In a robot's forked wrist this part sits in one cheek. It carries a small drive shaft inside and the tilting head outside, both on the bend axis.

Depths count inward from the cheek's outer face.

- Cheek: 12.5 thick, bore 50, eight M3 threads on a 56 circle outside.
- Head: its end face is at 14.5. Pressed into it are a seal 40 × 47 × 4, from 14.5, and a ball bearing 35 × 47 × 7, from 20 to 27. Both turn about this part. The head is located at its other end, so this bearing must be free to float 0.5 outward.
- Shaft: two ball bearings 8 × 19 × 6, at -9 to -3 and 15.5 to 21.5, pressed on the shaft; then a seal 12 × 19 × 3, and from 25 inward the hub of a mitre gear, 18 across.
- A belt pulley turns directly outside -9, where its hub is 15 across.
- Radial load from the head: 400 N with shocks.
- Grease inside the head; IP65 outside. 300 a year.

Every fit here is round and on one axis, so I turn the part from C45 bar. Steel also gives the head's seal a running surface that lasts, which aluminium would not.

A 62 mm flange, 5 thick and with eight 3.4 mm holes, rests on the cheek in a bead of silicone, which stops water that creeps past the spigot. Behind it a 50 mm spigot fills the bore for the cheek's full 12.5. Then come a 40 mm land for the seal, with a tapered edge that leads it over the lip, and a 35 mm journal. The shoulder stands at 19.5, which gives the bearing its 0.5 mm of float.

Inside, both 19 mm seats are H7, so the outer rings slide in and keep their clearance. Between them a 16.5 mm bore leaves a shoulder for each ring. The inner seat runs on to the end, takes the shaft seal too and clears the gear's hub by 0.5 mm all round. Outside, a 30 mm boss carries the other seat out to -9.

The 400 N load acts 11 mm past the cheek; that is 4.4 N m and under 1 MPa where the 40 mm land leaves the cheek.

The part in CadQuery (millimetres):

```python
"""Bevel housing."""

import math
import cadquery as cq

CLEAR = {3: 3.4}

LEAD_IN = 0.5
FIT = 0.03
SEAL_LEAD = 25  # slope of the taper that leads a shaft into a lip seal
HEAD_BEARING = (35, 47, 7)
BEVEL_BEARING = (8, 19, 6)
HEAD_SEAL = (40, 47, 4)
WRIST_HALF_W = 48
HEAD_HALF = 33.5
CHEEK_BORES, BEVEL_FLANGE, BEVEL_BOSS = (62, 50), (62, 5), 30  # near and far; diameter and thickness of the bevel housing's flange
HEAD_FLOAT = 0.5
HEAD_SEAL_Z, BEVEL_COLLAR_Z = WRIST_HALF_W - HEAD_HALF, 21.5  # from the far cheek's face
JOURNAL_Z = HEAD_SEAL_Z + HEAD_SEAL[2] + 1.5
JOURNAL_END, BEVEL_START = JOURNAL_Z + HEAD_BEARING[2], -9

boss_r = BEVEL_BOSS / 2
flange_r = BEVEL_FLANGE[0] / 2
spigot_r, spigot_end = (CHEEK_BORES[1] - FIT) / 2, HEAD_SEAL_Z - 2
seal_r, seal_end = HEAD_SEAL[0] / 2, JOURNAL_Z - HEAD_FLOAT
seal_taper = 0.8
journal_r = (HEAD_BEARING[0] - FIT) / 2

# (radius, height) along the outside, with every sharp edge chamfered
outside = [
    (boss_r - LEAD_IN, BEVEL_START),
    (boss_r, BEVEL_START + LEAD_IN),
    (boss_r, -BEVEL_FLANGE[1]),
    (flange_r - LEAD_IN, -BEVEL_FLANGE[1]),
    (flange_r, -BEVEL_FLANGE[1] + LEAD_IN),
    (flange_r, -LEAD_IN),
    (flange_r - LEAD_IN, 0),
    (spigot_r, 0),
    (spigot_r, spigot_end - LEAD_IN),
    (spigot_r - LEAD_IN, spigot_end),
    (seal_r, spigot_end),
    (seal_r, seal_end - seal_taper / math.tan(math.radians(SEAL_LEAD))),
    (seal_r - seal_taper, seal_end),
    (journal_r, seal_end),
    (journal_r, JOURNAL_END - LEAD_IN),
    (journal_r - LEAD_IN, JOURNAL_END),
]

# Both seats are H7: the bearings are pressed on the shaft, and their outer rings slide up to the shoulders
seat_r = BEVEL_BEARING[1] / 2
bore_r = (BEVEL_BEARING[1] - 2.5) / 2
low_shoulder = BEVEL_START + BEVEL_BEARING[2]
high_shoulder = BEVEL_COLLAR_Z - BEVEL_BEARING[2]
inside = [
    (seat_r + LEAD_IN, BEVEL_START),
    (seat_r, BEVEL_START + LEAD_IN),
    (seat_r, low_shoulder),
    (bore_r + LEAD_IN, low_shoulder),
    (bore_r, low_shoulder + LEAD_IN),
    (bore_r, high_shoulder - LEAD_IN),
    (bore_r + LEAD_IN, high_shoulder),
    (seat_r, high_shoulder),
    (seat_r, JOURNAL_END - LEAD_IN),
    (seat_r + LEAD_IN, JOURNAL_END),
]

housing = (
    cq.Workplane("XZ")
    .polyline(outside + inside[::-1])
    .close()
    .revolve(360, (0, 0), (0, 1))
)

bevel_bolts = (
    cq.Workplane("XY")
    .workplane(offset=-BEVEL_FLANGE[1] - 1)
    .polarArray(56 / 2, 22.5, 360, 8)
    .circle(CLEAR[3] / 2)
    .extrude(BEVEL_FLANGE[1] + 2)
)

result = housing.cut(bevel_bolts)
```
